A chiller's lagged water tank, about 5 kg when full, needs a stop behind it that also helps to carry the rear edge of the control console; rolling and braking can push it rearward with 5 kg × 9.81 = 49 N at 1 g. Measured in mm from the tank's middle (x), the outer face of the deck's rear lip (y) and the deck's top (z), the neighbours are two M4 threads in that lip at x 34 and 50, z -12; the lagging, which tapers toward its sides and at x 42 has its rear at y 0.7, its top at z 179.3 and a 64.3 radius between them; a steel tab to join at x 27 to 57, y 66 to 104, top z 179.7; and the console's ledge, underside z 225, which needs an M4 thread at x 42, y 108. A return hose and a level switch on the tank's middle need the room up to x 22, a 19 mm square cable mount is glued to the part, and 3,000 are needed a year.

One strip has to stop the tank, reach the console and end on three different faces, so I punch and bend it from 1.2 mm galvanised sheet, which needs no die of its own at 3,000 a year.

It is 30 mm wide and centred at x 42, so its inner edge at x 27 passes both the return hose and the level switch. From the deck's lip it rises straight, then leans forward at 45° over 38 mm. That slope follows the lagging's round shoulder about 0.5 mm away, and is wide enough for the cable mount.

The flat ahead of the slope lies on the tab for about 27 mm, which leaves room for spot welds. With screws at the foot and welds at the top, the strip is held at both ends when the tank pushes.

A 44 mm riser then lifts a short flange to the console's ledge. Its M4 hole is extruded downward, which doubles the thread from 1.2 to 2.4 mm.

CAD program (build123d, mm):

```python
"""Tank strap. The brief's datum lies at x 83, y 235, z 425 here."""

from math import cos, radians, sin
from build123d import *

X = Vector(1, 0, 0)
Y = Vector(0, 1, 0)
Z = Vector(0, 0, 1)
CUT, BOTH = Mode.SUBTRACT, (1, -1)
WIDTH = 377
HALF = WIDTH / 2
SKIN = 1
FRAME_T = 1.2
STAY_T = 1.5
BASE_T = 2
BASE_FRONT = 475
POST_FRONT = BASE_FRONT - BASE_T
DECK_Z = 425
DECK_REAR = 235
DECK_X = 177
DECK_LIP_Z = 404
RAIL_Z = 388
RAIL_HOLE = 24
CLEAR = {3: 3.4, 4: 4.5, 5: 5.5, 6: 6.6, 8: 8.5}
NOTCH_X = -77
PLASTIC = 3
FASCIA_WALL = PLASTIC
LEDGE_Z = 650
TANK_X = 83
TANK_W = 152
TANK_TOP = 600
TANK_FOAM = 5
BAND_Y = 351
BAND_FOOT = 20
BAND_Z, BAND_X = TANK_TOP + 0.7 * TANK_FOAM, [TANK_X - s * (TANK_W / 2 + TANK_FOAM) for s in BOTH]  # the steel band over the tank, which carries the tab, squeezes the lagging by 30%
STRAP_X, STRAP_W, STRAP_RISER, STRAP_MITRE, STRAP_Z = 125, 30, 330, 38, BAND_Z + FRAME_T
COIL_Y = 437.5
COIL_Z = 262
COIL_H = 300
COIL_SCREW_X = 161
TUBE_PITCH = 25
TUBES = 12
ROW_PITCH = TUBE_PITCH * cos(radians(30))
SHROUD_Y = 360
STAY_Y = 315
GUARD_EYE = 166
GUARD_LEG = 3
FAN_PCD = 70
EVAP_X = 115
EVAP_Y = 12
EVAP_Z = 540
EVAP_PORTS = (46, 168)
PLATE_PITCH = 2
PLATES = 20
COVER_T = 2
PACK = COVER_T + PLATES * PLATE_PITCH
EVAP_FRONT = EVAP_Y + PACK + COVER_T
HIGH_Z, LOW_Z = (EVAP_Z + s * EVAP_PORTS[1] / 2 for s in BOTH)
TEE_STOP = 6
VALVE_DOWN = 38
FEED_TEE = Vector(50, 105, LOW_Z)
COLD_VALVE, HOT_VALVE = FEED_TEE + Z * (TEE_STOP + VALVE_DOWN), Vector(-5, FEED_TEE.Y, 516)
VALVE_D = 15
VALVE_CLIP_DOWN = 9.5
P_CLIP_T = 0.5
P_CLIP_TAIL = 5
LINER_T = 1.2
BRACKET_T = 2
BRACKET_BOSS_X = (EVAP_X - 26, EVAP_X)
BRACKET_BOSS_Z = 490
BRACKET_BOSS_L = 10
BRACKET_EAR = (80, 503)
HOT_CLIP_D = 8
HOT_CLIP_Z = 413
BOX_IN = NOTCH_X - SKIN
STANDOFF = 8
GEAR_Z, GEAR_EARS, EAR_T, NOISE_FILTER_Y, RELAY_Y, FAN_CAPACITOR_Y = 472, 60, 2, 96, (204, 244, 284), 326
DIN_Y = 154
DIN_T = 1
DIN_SCREWS = 25


def at(point, axis=Z, x=None):
    """The place whose z runs along axis."""
    return Plane(Vector(point), x_dir=x, z_dir=axis).location


def polar(r, angle, z=0):
    return Vector(r * cos(radians(angle)), r * sin(radians(angle)), z)


def tube_at(row, k, x=0):
    """Condenser tube k, from below, of row 0 (rear) to 2; the middle row is staggered."""
    return Vector(x, COIL_Y + (row - 1) * ROW_PITCH, COIL_Z - COIL_H / 2 + TUBE_PITCH * (k + 0.25 + 0.5 * (row == 1)))


def clip_hole(d):
    """Where the screw of a P-clip round d meets the face that it lies on."""
    r = d / 2 + LINER_T + P_CLIP_T
    return at((r + P_CLIP_TAIL, -r, 0), Y)


FAN_MOTOR = at((0, STAY_Y, COIL_Z), Y, X)
GUARD = at((0, SHROUD_Y - SKIN, COIL_Z), -Y, X + Z)
DIN_RAIL = at((BOX_IN, DIN_Y, GEAR_Z), -X, -Y)
HOT_TEE = Vector(160, DECK_REAR + FRAME_T - STANDOFF + clip_hole(HOT_CLIP_D).position.Y, tube_at(0, TUBES - 1).Z)
VALVE_CLIPS = [at(valve - Z * VALVE_CLIP_DOWN, Z * s, X * s) for valve, s in zip((COLD_VALVE, HOT_VALVE), BOTH)]
HOT_CLIP = at((HOT_TEE.X, HOT_TEE.Y, HOT_CLIP_Z), Z, -X)
BRACKET_BOSSES = [at((x, EVAP_FRONT, BRACKET_BOSS_Z), Y) for x in BRACKET_BOSS_X]
FAN_BOLTS = [polar(FAN_PCD / 2, a) for a in range(45, 360, 90)]
M4 = {
    "hatch": [at((-160, 0, z), -Y) for z in (124, 257)],
    "rear": [at((s * 133, SKIN, 65), -Y) for s in BOTH],
    "side rear": [at((s * 175, 0, z), -Y) for s in BOTH for z in (124, 388, 622)],
    "side foot": [at((s * HALF, y, 108), X * s) for s in BOTH for y in (50, 428)],
    "top": [at((s * 111, 0, 651), -Y) for s in BOTH],
    "coil low": [at((s * COIL_SCREW_X, BASE_FRONT, 110), Y) for s in BOTH],
    "coil high": [at((s * COIL_SCREW_X, POST_FRONT, 415), Y) for s in BOTH],
    "shroud": [at((s * COIL_SCREW_X, SHROUD_Y - SKIN, z), -Y) for s in BOTH for z in (150, 350)],
    "stay": [at((s * COIL_SCREW_X, SHROUD_Y - SKIN - STAY_T, COIL_Z), -Y) for s in BOTH],
    "stay feet": [at((s * COIL_SCREW_X, SHROUD_Y - SKIN - STAY_T, COIL_Z + k * 40), -Y) for s in BOTH for k in BOTH],
    "stay arm": [at((-DECK_X, STAY_Y - 9, RAIL_Z + RAIL_HOLE), -X)],
    "fan motor": [FAN_MOTOR * Pos(p + Z * STAY_T) for p in FAN_BOLTS],
    "deck": [at((s * 169, POST_FRONT, 437), Y) for s in BOTH],
    "rail": [at((s * (DECK_X + FRAME_T), y, RAIL_Z + RAIL_HOLE), X * s) for s in BOTH for y in (254, 282)],
    "strap": [at((STRAP_X - s * 8, DECK_REAR - FRAME_T, 413), -Y) for s in BOTH],
    "band": [at((BAND_X[0] - BAND_FOOT + 7, BAND_Y, DECK_Z + FRAME_T)), at((DECK_X + FRAME_T, BAND_Y, RAIL_Z + RAIL_HOLE), X)],
    "box floor": [at((x, y, DECK_Z + SKIN)) for x, y in ((-160, 260), (-160, 335))],
    "box side": [at((NOTCH_X + SKIN, 20, z), X) for z in (470, 610)],
    "gear": [at((BOX_IN - EAR_T, y, GEAR_Z + s * GEAR_EARS / 2), -X) for y in (NOISE_FILTER_Y, *RELAY_Y, FAN_CAPACITOR_Y) for s in BOTH],
    "terminal rail": [DIN_RAIL * Pos(s * DIN_SCREWS / 2, 0, DIN_T) for s in BOTH],
    "fascia": [at((x, 343, LEDGE_Z + FASCIA_WALL)) for x in (STRAP_X, -94)],
    "guard": [GUARD * Pos(polar(GUARD_EYE, a, GUARD_LEG)) for a in range(0, 360, 90)],
    "bracket": [p * Pos(0, 0, BRACKET_BOSS_L + BRACKET_T) for p in BRACKET_BOSSES],
    "bracket ear": [at((BOX_IN, *BRACKET_EAR), -X)],
    "valve clips": [p * clip_hole(VALVE_D) * Pos(0, 0, 2 * P_CLIP_T) for p in VALVE_CLIPS],
    "hot gas clip": [HOT_CLIP * clip_hole(HOT_CLIP_D) * Pos(0, 0, 2 * P_CLIP_T)],
}


def across(axis, where):
    """The sketch plane square to X (y, z), Y (x, z) or Z (x, y)."""
    return Plane.YZ.offset(where) if axis == X else Plane.XZ.offset(-where) if axis == Y else Plane.XY.offset(where)


def outline(plane, points):
    """A sketch through corners (u, v) or (u, v, radius)."""
    with BuildSketch(plane) as sketch:
        Polygon(*[p[:2] for p in points], align=None)
        for u, v, r in (p for p in points if len(p) == 3):
            fillet(sketch.vertices().sort_by_distance((u, v, 0))[0], r)
    return sketch.sketch


def prism(axis, points, lo, hi, mode=Mode.ADD):
    extrude(outline(across(axis, min(lo, hi)), points), abs(hi - lo), dir=axis, mode=mode)


def rods(d, places, lo, hi, mode=Mode.ADD):
    """Cylinders along the z of each place."""
    with Locations(*[(p if isinstance(p, Location) else Pos(p)) * Pos(0, 0, (lo + hi) / 2) for p in places]):
        Cylinder(d / 2, abs(hi - lo), mode=mode)


def holes(d, places, lo=-6, hi=0.5):
    rods(d, places, lo, hi, CUT)


def collars(places, under, d=4):
    """Extruded and tapped holes in a sheet whose far face lies so far under the screws' heads."""
    rods(d + SKIN, places, -under - (1.2 if d > 3 else 1), -under)
    holes(d, places, -under - 2)


def fold(axis, line, t, lo, hi):
    """A bent strip, with its metal left of the line and inner radii of one thickness."""
    points = [Vector(p) for p in line]
    ways = [(b - a).normalized() for a, b in zip(points, points[1:])]
    near, far = [], []
    for p, a, b in zip(points, ways[:1] + ways, ways + ways[-1:]):
        q, bend = p + Z.cross(a + b) * (t / (1 + a.dot(b))), a.cross(b).Z
        radii = ((), ()) if abs(bend) < 1e-9 else ((2 * t,), (t,)) if bend > 0 else ((t,), (2 * t,))
        near.append((p.X, p.Y, *radii[0]))
        far.append((q.X, q.Y, *radii[1]))
    prism(axis, near + far[::-1], lo, hi)


with BuildPart() as part:
    fold(X, [(DECK_REAR, DECK_LIP_Z), (DECK_REAR, STRAP_Z - STRAP_MITRE), (DECK_REAR + STRAP_MITRE, STRAP_Z), (STRAP_RISER, STRAP_Z),
             (STRAP_RISER, LEDGE_Z - FRAME_T), (STRAP_RISER + 21, LEDGE_Z - FRAME_T)], FRAME_T, STRAP_X - STRAP_W / 2, STRAP_X + STRAP_W / 2)
    holes(CLEAR[4], M4["strap"])
    collars(M4["fascia"][:1], FASCIA_WALL + FRAME_T)

result = part.part
```
